- Joins two stages of an actuator's spur gears: a wheel is fixed to it, and its own teeth drive the next wheel. The same part serves at two places in each actuator.
- Axle: a fixed, hardened 4 mm pin, on which it turns.
- Fixed wheel: 8 mm bore, 4 mm thick; the torque enters here.
- Driven wheels, module 0.8, 20°, profile shift −0.4. First place: 58 teeth, 4 mm wide, 28 mm away. Second place: 64 teeth, 10 mm wide, 30.4 mm away. Both start 1.2 mm beyond the fixed wheel.
- Room along the axle: 15.7 mm, fixed wheel included.
- Torque: 4.5 N m at the second place if the valve jams.
- Our hobber feeds only along a blank's axis.
- Greased for life; 6,000 a year.

Twelve teeth suit both distances: 0.8 × (12 + 58) / 2 = 28 mm and 0.8 × (12 + 64) / 2 = 30.4 mm. So few teeth would be undercut, so I shift the profile by +0.4.

The shift also helps the hobber. It raises the root to 8.24 mm, just above the 8.04 mm seat for the wheel, so the hob can run out along the axis over the seat. Without it the root would be 7.6 mm, and the hob would cut into the seat.

The seat is 0.04 mm larger than the wheel's bore, for a press fit, and the ends of the teeth stop the wheel. The teeth are 11 mm long to cover 9.8 mm of the wide wheel; the narrow one needs less.

In a jam they carry 4.5 N m / 4.8 mm = 940 N. Case-hardened 16MnCr5 gives hard flanks on a tough core. The bore is finished to 4.04 mm after hardening, to run on the pin.

CAD program (build123d, mm):

```python
"""Cluster pinion."""

from math import acos, cos, degrees, pi, radians, sin, tan
from build123d import *

CUT = Mode.SUBTRACT
CENTRE = [(0, 0)]


def polar(r, angle, x=0):
    return (x + r * cos(radians(angle)), r * sin(radians(angle)))


MODULE = 0.8
PINION = 12
SHIFT = 0.4
BACKLASH = 0.06
WHEEL_T = 4
PINION_T = 11
PINION_SEAT_D, PINION_PRESS = 8, 0.04
AXLE_D = 4
PINION_BORE = AXLE_D + 0.04  # honed; it closes a little under the pressed gear


def level(z, x=0, y=0):
    return Plane((x, y, z), (1, 0, 0), (0, 0, 1))


def rounds(plane, places, d, length, mode=Mode.ADD):
    with BuildSketch(plane) as circles:
        with Locations(*places):
            Circle(d / 2)
    extrude(circles.sketch, length, mode=mode)


def holes(plane, places, d, depth):
    rounds(plane, places, d, -depth, CUT)


def gear_outline(module, teeth, shift=0, backlash=BACKLASH, phase=0):
    """Involute teeth of 20 degrees; a tooth stands on +x, or a gap at phase 0.5."""
    pitch, angle, step = module * teeth / 2, radians(20), 360 / teeth
    base, tip, root = pitch * cos(angle), pitch + module * (1 + shift), pitch - module * (1.25 - shift)
    thick = module * (pi / 2 + 2 * shift * tan(angle)) - backlash
    low = max(base, root)
    flank = [(r, degrees(thick / 2 / pitch + tan(angle) - angle - tan(acos(base / r)) + acos(base / r))) for r in (low, (low + tip) / 2, tip)]
    foot, land = flank[0][1], flank[2][1]
    with BuildSketch() as outline:
        with BuildLine():
            for k in range(teeth):
                at = (k + phase) * step
                for s in (-1, 1):
                    ThreePointArc(*[polar(r, at + s * half) for r, half in flank])
                    if root < base:
                        Line(polar(root, at + s * foot), polar(base, at + s * foot))
                Line(polar(tip, at - land), polar(tip, at + land))
                Line(polar(root, at + foot), polar(root, at + step - foot))
        make_face()
    return outline.sketch


with BuildPart() as pinion:
    rounds(Plane.XY, CENTRE, PINION_SEAT_D + PINION_PRESS, WHEEL_T)
    chamfer(pinion.edges().sort_by(Axis.Z)[0], 0.3)
    extrude(level(WHEEL_T) * gear_outline(MODULE, PINION, SHIFT), PINION_T, dir=(0, 0, 1))
    holes(level(WHEEL_T + PINION_T), CENTRE, PINION_BORE, WHEEL_T + PINION_T)

result = pinion.part
```
